A piston rod must push and pull a tool plate without forcing it sideways, because the plate has its own guides. This part joins them. Datum: the rear face of the plate's web.
- Web: 5 mm thick with a 13.5 mm hole, at the bottom of a recess 27 mm across and 13 mm deep. In front of the web is an opening 22.2 mm across, in which the screw's washer lies.
- A thrust ring, 20/12.6 x 1 mm, lies on each side of the web. Wanted: 0.3 mm of end play.
- Rod: 13.95 mm, its end 4.5 mm behind the datum, tapped M8. Wrench flats run 6.5 mm back from that end; at least 4.5 mm must stay free.
- An M8 screw, tightened to 16 N m on a 21 x 4 mm washer, clamps the part to the rod from the front.
- 879 N push, 771 N pull, and up to 1.1 kN in braking. 500 a year.

The answer is a flanged sleeve. Its 12 mm neck passes through rings and web and is 7.3 mm long, against 7 mm of stack. The washer therefore bottoms on the neck, and the screw can be fully tightened while the web keeps its 0.3 mm. The neck has 0.75 mm a side in the web's hole. The washer has less, (22.2 - 21) / 2 = 0.6 mm a side in the opening, and so limits the sideways float. Its play on the screw, 0.2 mm a side, can bring that down to 0.4 mm, so it is centred before the screw is tightened.

The screw's 16 N m gives about 16 / (0.2 x 0.008) = 10 kN. On the neck's chamfered end, 47 mm2, that is some 210 MPa, so the sleeve is steel. 11SMnPb30 turns quickly from bar, and blackening guards it against rust.

The flange, 25 mm across and 5 mm thick, backs the whole thrust ring and clears the recess by 1 mm a side. A 14 mm socket, 1.5 mm deep, centres it on the rod and leaves 5 mm of the flats free. The bore is 8.4 mm.

The part in OpenSCAD (millimetres):

```openscad
// Coupler. z = 0 is the flange's front face, one thrust ring (1 mm) behind the web's rear face; z points to the rear, toward the rod.

$fn = 96;

BREAK = 0.3;
PLATE_WEB = 5;
FLOAT = 0.3;
THRUST_T = 1;
COUPLER_D = 25;
COUPLER_FLANGE = 5;
COUPLER_SOCKET = 1.5;
COUPLER_NECK_D = 12;
COUPLER_BORE = 8.4;
COUPLER_NECK = PLATE_WEB + 2 * THRUST_T + FLOAT;
ROD_SIZE = 14;

// The sketch of a round piece, from (diameter, z) corners.
module half_section(points) {
    polygon([for (p = points) [p[0] / 2, p[1]]]);
}

// Corners of a shallow seat, from its chamfered mouth to the edge of its floor.
function socket(d, face, floor_z) = [
    [d + 2 * BREAK, face],
    [d, face + BREAK * sign(floor_z - face)],
    [d, floor_z]
];

COUPLER_FRONT = [
    [COUPLER_NECK_D - 2 * BREAK, -COUPLER_NECK],
    [COUPLER_NECK_D, BREAK - COUPLER_NECK],
    [COUPLER_NECK_D, 0],
    [COUPLER_D, 0]
];
COUPLER_SEAT = socket(ROD_SIZE, COUPLER_FLANGE, COUPLER_FLANGE - COUPLER_SOCKET);

module coupler() {
    rotate_extrude()
        half_section(concat(
            [[COUPLER_BORE, -COUPLER_NECK]],
            COUPLER_FRONT,
            [[COUPLER_D, COUPLER_FLANGE]],
            COUPLER_SEAT,
            [[COUPLER_BORE, COUPLER_FLANGE - COUPLER_SOCKET]]
        ));
}

coupler();
```
